Where fitters climb onto the end carriage of an indoor bunker crane, they need a fixed handhold whose grip is at least 1.1 m above the carriage top. It stands on two 100 x 100 x 8 mm foot plates, centred 400 mm apart across a top that is 510 mm wide. A 10 mm gusset will be welded inside one upright, up to 760 mm high, and a 30 mm square cross rail to one face at 480 mm. Take a person's pull of 500 N at the top in any direction, in damp, dusty air. We need 60 a year.

Two uprights and a grip can be one bent tube, with no joints at hand height. I take S235 tube of 34 mm with a 4 mm wall, which a gloved hand closes round. The legs stand 400 mm apart on the plates and rise 1,180 mm, so the top of the grip is 1,205 mm above the carriage.

The worst pull is square to the hoop, where the gusset doesn't help. Each leg then takes 250 N × 1,180 mm = 295 N m at its foot. With a section modulus of 2,540 mm³ that is 116 MPa, half the yield.

Both corners have a 130 mm centreline radius, nearly four diameters, and one tool setting bends them. The hoop takes about 2.65 m of tube, so a 6 m length makes two. The ends are cut square for a fillet weld all round on the foot plates.

The part in build123d (millimetres):

```python
"""Step hoop. It stands on z = 0, the top of its foot plates, 8 mm above the carriage top."""

from build123d import *

HOOP_D = 34
HOOP_WALL = 4
HOOP_R = 130
HOOP_W = 400
HOOP_H = 1180
width = HOOP_W
height = HOOP_H

with BuildPart() as part:
    with BuildLine(Plane.XZ) as path:
        FilletPolyline((-width / 2, 0), (-width / 2, height), (width / 2, height), (width / 2, 0), radius=HOOP_R)
    with BuildSketch():
        with Locations((-width / 2, 0)):
            Circle(HOOP_D / 2)
            Circle(HOOP_D / 2 - HOOP_WALL, mode=Mode.SUBTRACT)
    sweep(path=path.wire())

result = part.part
```
